Seal wanted for a small battery hatch on the back of a robot's base. Fitters open it whenever the encoder battery runs down, and it must keep out dust and splashed coolant (IP54) each time it is closed again.

The hatch is a flat plate, 122 × 108 mm. It covers an opening of 98 × 84 mm in a flat steel panel, on the same centre. Eight M4 screws hold it: four at the corners of a 110 × 96 mm rectangle and one in the middle of each side. Every screw passes through a steel spacer, Ø6 and 2 mm long, which sets the gap between hatch and panel, and into a thread that goes right through the panel. 1,500 a year, and spares.

The spacers fix the gap at 2 mm, so thickness is the real choice. Closed-cell foam of 3 mm is squeezed by a third: enough to follow painted sheet, and light enough that eight small screws do not bow the hatch between them. Closed cells keep coolant from soaking through.

The frame takes the whole overlap of hatch and panel, (122 − 98)/2 = 12 mm wide. The screws run down its middle, and a Ø6 hole for each spacer leaves 3 mm of foam on both sides. The seal therefore stays unbroken inside the screws as well as outside. It cannot stop coolant that creeps along a screw and through its thread into the base, so the threads get fresh sealant each time the hatch is closed.

Its inner corners are rounded at 6 mm, so the foam does not start to tear there when the hatch is pulled off. One stroke of a steel-rule die cuts outline, window and holes together.

The part in CadQuery (millimetres):

```python
"""Hatch gasket."""

import cadquery as cq

GASKET = 3  # closed-cell foam
HATCH_SIZE = (122, 108)
HATCH_WINDOW = (98, 84)
SPACER_D = 6


def grid(width, height, x=0, y=0):
    return [(x + i * width / 2, y + j * height / 2) for i, j in ((1, 1), (-1, 1), (-1, -1), (1, -1))]


def window(size, r, thickness):
    return cq.Workplane("XY").rect(*size).extrude(thickness).edges("|Z").fillet(r)


HATCH_SCREWS = grid(110, 96) + [(0, 48), (0, -48), (55, 0), (-55, 0)]
thickness = GASKET

holes = cq.Workplane("XY").pushPoints(HATCH_SCREWS).circle(SPACER_D / 2).extrude(thickness)

result = (
    window(HATCH_SIZE, 4, thickness)
    .cut(holes)
    .cut(window(HATCH_WINDOW, 6, thickness))
)
```
